A round cleaning robot looks ahead through a dark curved window in its front half, and this part is that window. Heights are from the floor, radii from the robot's axis, bearings from its nose.
- Nine infrared sensors sit behind it at 20.5 degree steps from −82 to +82 degrees, with lenses at radius 134.5, height 42.5. Their shelf reaches radius 134.9.
- A white frame goes round the outside. It is welded to this part, which alone holds it. Its bore leaves 0.05 mm round this part: it is 138.05 mm in radius at height 23 and 137.55 at 69.1, and widens above that. Its opening shows heights 25.5 to 68.3 over ±86 degrees.
- A separate laser window, 36.5 mm wide, fills the nose from height 56.5 upward.
- It stands on the chassis at height 23, on four screw bosses at radius 128.5, bearings ±16 and ±83 degrees, for 2.2 mm screws.
- It carries the frame when the 2.65 kg robot hits furniture at 0.29 m/s, 0.11 J.
- Needed: 150,000 a year.

The window must pass infrared, hide the sensors and survive knocks. Dark infrared-passing polycarbonate does all three, and injection moulding in a polished tool gives clear faces.

The band covers ±88 degrees, slightly more than the frame's opening, so its ends stay hidden. It is 2.8 mm thick at the foot and 1.8 mm at the top. Both faces lean about 0.6 degrees, so it leaves the tool without slides. At lens height 2.4 mm of plastic remains, with about 0.9 mm of air in front of the lenses.

A notch 36.9 mm wide, open at the top, leaves 0.2 mm on each side of the laser window. Four lugs, 2 mm thick, reach inward at the foot to the screws. They lie below the sensors' view and take the frame's knocks straight into the chassis. Polycarbonate cracks from sharp inside corners, so the lugs' roots and the notch's two lower corners have a radius of 0.5 mm; in the notch that still clears the laser window's corners, by 0.08 mm. Each lug stands on an upright flat, 0.1 mm proud of the curved wall at the foot, so that its blend closes squarely round the root; the flat runs out into the wall by height 27.5, below the sensors' view. The knock itself is to be tested.

The model, in FreeCAD:

```python
"""Sensor band."""

import math
import FreeCAD as App
import Part
from FreeCAD import Vector


def polar(radius, angle, centre=(0, 0)):
    return (centre[0] + radius * math.cos(math.radians(angle)), centre[1] + radius * math.sin(math.radians(angle)))


def ahead(radius, bearing):
    """A spot at a bearing from the nose, positive to the left."""
    return polar(radius, bearing - 90)


WALL = 2
GAP = 0.2
RIB_BLEND = 0.5  # inside corners, where polycarbonate would crack if they were sharp
SMALL = (1.7, 2.4, 4.6)
SPLIT_Z = 23
SKIRT_Z = 69.7
BAND_R, BAND_TOP_R, BAND_TOP_Z, BAND_SPAN = 138, 137.5, 69.5, 88
SLOT_W, SLOT_H, SLOT_Z = 30.5, 8, 63
WINDOW_TOP_Z = SKIRT_Z - 0.7  # the ranger window ends behind the frame, and leaves room for the stub of its gate
BAND_SCREWS = [ahead(128.5, b) for b in (-83, -16, 16, 83)]


def outline(*corners):
    """A polygon."""
    points = [Vector(*c) for c in corners]
    return Part.Face(Part.makePolygon(points + points[:1]))


def seen_from_front(corners, y0, y1):
    """Extrudes an (x, z) polygon from y0 to y1."""
    return outline(*[(x, y0, z) for x, z in corners]).extrude(Vector(0, y1 - y0, 0))


def seen_from_side(corners, x0, x1):
    """Extrudes a (y, z) polygon from x0 to x1."""
    return outline(*[(x0, y, z) for y, z in corners]).extrude(Vector(x1 - x0, 0, 0))


def window_opening(grow=0, radius=0):
    """The laser window's outline, cut through the band; the radius rounds its lower corners."""
    half = SLOT_W / 2 + 3 + grow
    bottom, top = SLOT_Z - SLOT_H / 2 - 2.5 - grow, WINDOW_TOP_Z + 10 * grow
    opening = seen_from_front([(half, bottom), (half + 0.3, top), (-half - 0.3, top), (-half, bottom)], -130, -145)
    lower = [e for e in opening.Edges if e.BoundBox.YLength > 1 and e.CenterOfMass.z < bottom + 0.1]
    return opening.makeFillet(radius, lower)


def make_sensor_band():
    profile = outline(
        (-(BAND_R - 2.8), 0, SPLIT_Z),
        (-BAND_R, 0, SPLIT_Z),
        (-BAND_TOP_R, 0, BAND_TOP_Z),
        (-(BAND_TOP_R - 1.8), 0, BAND_TOP_Z),
    )
    band = profile.revolve(Vector(0, 0, 0), Vector(0, 0, 1), 180)
    end_y = -BAND_R * math.cos(math.radians(BAND_SPAN))
    band = band.cut(seen_from_side([(end_y, SPLIT_Z), (5, SPLIT_Z), (5, BAND_TOP_Z), (end_y - 0.8, BAND_TOP_Z)], -150, 150))
    band = band.cut(window_opening(GAP, RIB_BLEND))

    # Lugs for the screws. Each is blended into an upright flat, 0.1 proud of the wall, that runs out into the wall above
    lug = Part.makeBox(7, 10.7, WALL, Vector(-3.5, -7.5, SPLIT_Z))
    lug = lug.makeFillet(3, [e for e in lug.Edges if e.BoundBox.ZLength > 1 and e.CenterOfMass.y > 0])
    flat_y, top = -6.6, SPLIT_Z + WALL
    flat = seen_from_side([(-8, SPLIT_Z), (flat_y, SPLIT_Z), (flat_y, top + 1), (flat_y - 0.4, top + 5), (-8, top + 5)], -8, 8)
    whole = flat.fuse(lug).removeSplitter().Solids[0]
    roots = []
    for edge in whole.Edges:
        c = edge.CenterOfMass
        if abs(c.y - flat_y) < 0.01 and abs(c.x) < 4 and 0.5 < c.z - SPLIT_Z < WALL + 0.1:
            roots.append(edge)
    whole = whole.makeFillet(RIB_BLEND, roots)

    lugs, holes = [], []
    for x, y in BAND_SCREWS:
        turn = math.degrees(math.atan2(x, -y))
        lugs.append(whole.rotated(Vector(0, 0, 0), Vector(0, 0, 1), turn).translated(Vector(x, y, 0)))
        holes.append(Part.makeCylinder(SMALL[1] / 2, WALL, Vector(x, y, SPLIT_Z)))
    band = band.multiFuse(lugs).removeSplitter()
    return band.cut(holes).removeSplitter()


result = make_sensor_band()
Part.show(result)
```
